When a small air gripper opens, its piston must stop softly against the end of the guide bush. Design the cushion; 1,500 are needed a year.

- It sits on a flat 15 mm plate on the piston, around a 5.95 mm rod, and must stay there without other fixings.
- The bush meets it with a flat ring, 6.6 mm inside and 10.6 mm outside.
- The cylinder bore is 16 mm. Air enters beside the bush and must be able to push the piston back at only 1.5 bar, with the cushion still pressed against the bush. Breakaway friction is about 6 N.
- Height available is up to 1.5 mm. The rod length will be set to suit.
- The piston presses with 141 N at 7 bar, up to 180 times a minute.
- Lithium grease, filtered air, up to 60 °C.

A plain rubber washer is enough, cut from 1 mm nitrile sheet with a steel-rule die. Nitrile stands the grease and the temperature.

The hole is 5.5 mm, so the washer is stretched by 0.45 mm over the rod, to stay in place by its own grip. A steel-rule die holds such a hole only to about ±0.25 mm: the largest is 5.75 mm, which leaves 0.2 mm of stretch at worst. A 5.8 mm hole, with 0.15 mm of stretch, could come out at 6.05 mm and sit loose.

The outside is 12 mm. That covers the bush's ring with 0.7 mm to spare all round and leaves a 2 mm gap to the cylinder wall for air. Only the 10.6 mm circle is shut off from pressure, so 113 mm² of the piston stays exposed, and 1.5 bar starts it back with 17 N, against about 6 N of friction.

At 7 bar the rubber carries 141 / 54 = 2.6 MPa. It will give by an estimated 0.2 to 0.3 mm, which lets the jaws open slightly further under pressure.

The part in build123d (millimetres):

```python
"""Bumper 16."""

import math
from build123d import *

LEAD_IN = 0.3  # chamfer at bores, spigots and outside edges
PORT_DRILLED = 7
PIN_RUN = 0.04
JAW_PLAY = 0.06
CAP_FLOAT = 0.15
MAGNET_PLAY = 0.2  # across and along: the holder never clamps the brittle ring
FORK_GAP = 0.2
FORK_RUN_OUT = 0.25  # the drilled root is this much over the roller, for the grinding wheel
ROLLER_FLOAT = 0.3  # end play between tongue and cheek
CENTRE_PIN_SHORT = 0.6  # under the slot's width, so that the pressed pin's ends clear both cheeks
RELIEF = 0.5
RELIEF_PAST = 0.2
CAP_STEP = 1  # shoulder of the cap's counterbore
PISTON_GROOVE = 2.5
CAP_GROOVE = 2
CAP_LAND = 0.8
SEAL_FLOAT = 0.2
SEAL_LAND = 1
BUSH_FLANGE_T = 1  # guide bush
HOLDER_SPIGOT_LEN = 1.5
HOLDER_END_GAP = 0.1
SPIGOT_END_GAP = 0.3  # the rod bears on its shoulder, not on its end
BUMPER_STRETCH = 0.5  # a steel-rule die holds the hole only to about 0.25 either way


class Size:
    """The sizes of one gripper. Pairs read (16 mm bore, 25 mm bore); heights are from the base, jaws open."""

    def __init__(s, bore):
        def pair(small, large):
            return small if bore == 16 else large

        # Body
        s.bore = bore
        s.width, s.thick, s.height = pair((34, 22, 45), (52, 32, 60))
        s.slot_w, s.slot_depth = pair((9, 14.5), (14, 21.5))
        s.pivot_x, s.pivot_z, s.pivot_d, s.pivot_mouth = pair((12, 37.5, 3, 3.4), (18.5, 48, 4, 4.6))
        s.port_y, s.close_port_z, s.open_port_z = pair((6, 25.5, 7.5), (9, 30.5, 9))
        s.air_d = pair(1.5, 2)  # drilling from each port to its chamber
        s.air_slant = pair(12, 5)  # the closing port's drilling dips under the roof
        s.seal_od, s.seal_groove = pair((9, 2), (14, 2.5))  # open seat for the rod seal and the guide bush
        s.bush_len, s.bush_flange = pair((4, 11), (6, 17))
        s.bush_press = pair(0.03, 0.04)  # the shank over its H7 seat; pressing closes the bore by about half of this
        s.mount = pair(4, 6)  # M4 or M6 mounting threads
        s.base_x, s.base_y, s.base_thread = pair((12.5, 6.5, 8), (19, 9, 12))
        s.back_x, s.back_z, s.back_thread = pair((11, 17, 6), (18, 24, 10))
        s.dowel_d, s.dowel_depth, s.back_dowel_z = pair((3, 4, 24), (4, 5, 33))  # H7, for the user's ISO 8734 pins
        s.set_screw_len = pair(3, 5)
        s.pivot_len = pair(20, 30)  # the pins end short of the back, which is a mounting face
        s.pivot_end = pair(0.5, 0.4)  # chamfer round each pivot pin's front end
        # Jaw
        s.jaw_t, s.jaw_len = pair((6, 25), (9, 38))
        s.finger, s.finger_end, s.finger_pitch = pair((3, 3, 8), (5, 5, 12))  # M3 or M5 for the user's fingers
        s.fork_tilt = pair(6, 5)  # the fork lies level at mid stroke
        s.arm_h, s.fork_len, s.relief_at = pair((8, 14.2, 7.5), (9.5, 22.3, 11.5))  # lengths from the pivot
        s.root_r, s.heel_r, s.prong_r = pair((2.5, 1.5, 0.8), (3.5, 2, 1))
        # Rod and piston
        s.stroke = pair(4.7, 6.4)
        s.rod_d, s.spigot_d, s.spigot_len = pair((6, 4, 4.5), (10, 7, 5))
        s.tongue_t, s.tongue_below, s.tongue_above = pair((3.4, 4.8, 3), (5, 5.8, 4.5))  # about the centre pin
        s.pin_d, s.roller_d = pair((3, 5), (4, 6))  # centre pin and its two rollers
        s.screw, s.screw_len, s.screw_hole, s.rod_thread = pair((2.5, 6, 2.9, 5), (4, 10, 4.5, 9))  # ISO 4762
        s.head_d, s.head_bore, s.head_depth = pair((4.5, 5, 2.7), (7, 8, 4.2))
        s.piston_land, s.top_land = pair((1.6, 1), (2.4, 1.4))  # under and over the seal
        s.magnet_od, s.magnet_id, s.magnet_t = pair((15, 9, 2.5), (24, 15, 3.5))
        s.holder_t, s.holder_spigot = pair((1.2, 6.5), (1.5, 10))
        s.bumper_d, s.bumper_t = pair((12, 1), (18, 1.5))
        # End cap and DIN 472 circlip
        s.cap_ring = pair(14, 23)  # the O-ring's bore
        s.flange_t, s.stop_d = pair((1, 10), (1.2, 14))
        s.clip_t, s.clip_groove, s.clip_z = pair((1, 20, 1.5), (1.2, 29.4, 2.1))
        s.clip_lug, s.clip_back, s.clip_eye, s.clip_gap = pair((4.1, 2.2, 2, 5), (4.8, 2.9, 2, 5.4))
        # Ratings
        s.grams, s.payload, s.close_torque = pair((100, 0.14, 480), (330, 0.6, 2040))

        # Worked out
        s.floor_z = s.height - s.slot_depth
        s.cheek_y = (s.thick + s.slot_w) / 4
        s.set_reach = s.width / 2 - s.pivot_x
        s.cap_bore = bore + 2 * RELIEF
        s.relief_z = s.open_port_z + s.air_d / 2 + RELIEF_PAST
        s.air_depth = s.width / 2 - math.sqrt((bore / 2) ** 2 - (s.port_y + s.air_d / 2) ** 2) + LEAD_IN
        s.slant_z = s.close_port_z + PORT_DRILLED / 2 * math.tan(math.radians(s.air_slant))  # where it enters the port's mouth
        s.slant_depth = s.air_depth / math.cos(math.radians(s.air_slant))
        s.seal_top = s.floor_z - SEAL_LAND
        s.seal_h = s.seal_groove - SEAL_FLOAT
        s.bush_z = s.seal_top - s.seal_groove - s.bush_len
        s.roof_z = s.bush_z + BUSH_FLANGE_T
        s.jaw_w = s.slot_w - JAW_PLAY
        s.fork_y = s.tongue_t / 2 + FORK_GAP
        s.fork_w = s.roller_d + PIN_RUN
        s.fork_root = s.roller_d + FORK_RUN_OUT
        s.pin_len = s.slot_w - CENTRE_PIN_SHORT
        s.roller_w = (s.slot_w - s.tongue_t) / 2 - ROLLER_FLOAT
        s.roller_y = (s.slot_w + s.tongue_t) / 4
        s.finger_z = [s.jaw_len - s.finger_end - k * s.finger_pitch for k in (0, 1)]
        s.swing = math.degrees(math.atan(s.stroke / 2 / s.pivot_x))  # each way from mid stroke
        s.open_angle = s.fork_tilt + s.swing
        s.pin_z = s.pivot_z + s.stroke / 2
        s.shoulder_z = s.bush_z - s.bumper_t
        s.rod_pin = s.pin_z - s.shoulder_z
        s.rod_top = s.rod_pin + s.tongue_above
        s.holder_z = s.shoulder_z - s.holder_t
        s.crown = s.piston_land + PISTON_GROOVE + s.top_land
        s.piston_h = s.crown + s.magnet_t + MAGNET_PLAY
        s.piston_z = s.holder_z - s.piston_h
        s.cell_top = s.piston_h - HOLDER_SPIGOT_LEN - HOLDER_END_GAP
        s.socket_depth = s.spigot_len - s.holder_t + SPIGOT_END_GAP
        s.counterbore = s.cap_bore + 2 * CAP_STEP
        s.cap_z = s.clip_z + s.clip_t
        s.seat_z = s.cap_z + s.flange_t + CAP_FLOAT
        s.cap_groove_z = s.flange_t + CAP_LAND
        s.cap_rim = s.cap_groove_z + CAP_GROOVE + CAP_LAND
        s.cap_h = s.piston_z - s.stroke - s.cap_z
        s.pull_area = math.pi / 4 * (bore**2 - s.rod_d**2)


SMALL = Size(16)
s = SMALL

with BuildPart() as washer:
    with BuildSketch():
        Circle(s.bumper_d / 2)
        Circle((s.rod_d - BUMPER_STRETCH) / 2, mode=Mode.SUBTRACT)
    extrude(amount=s.bumper_t)

result = washer.part
```
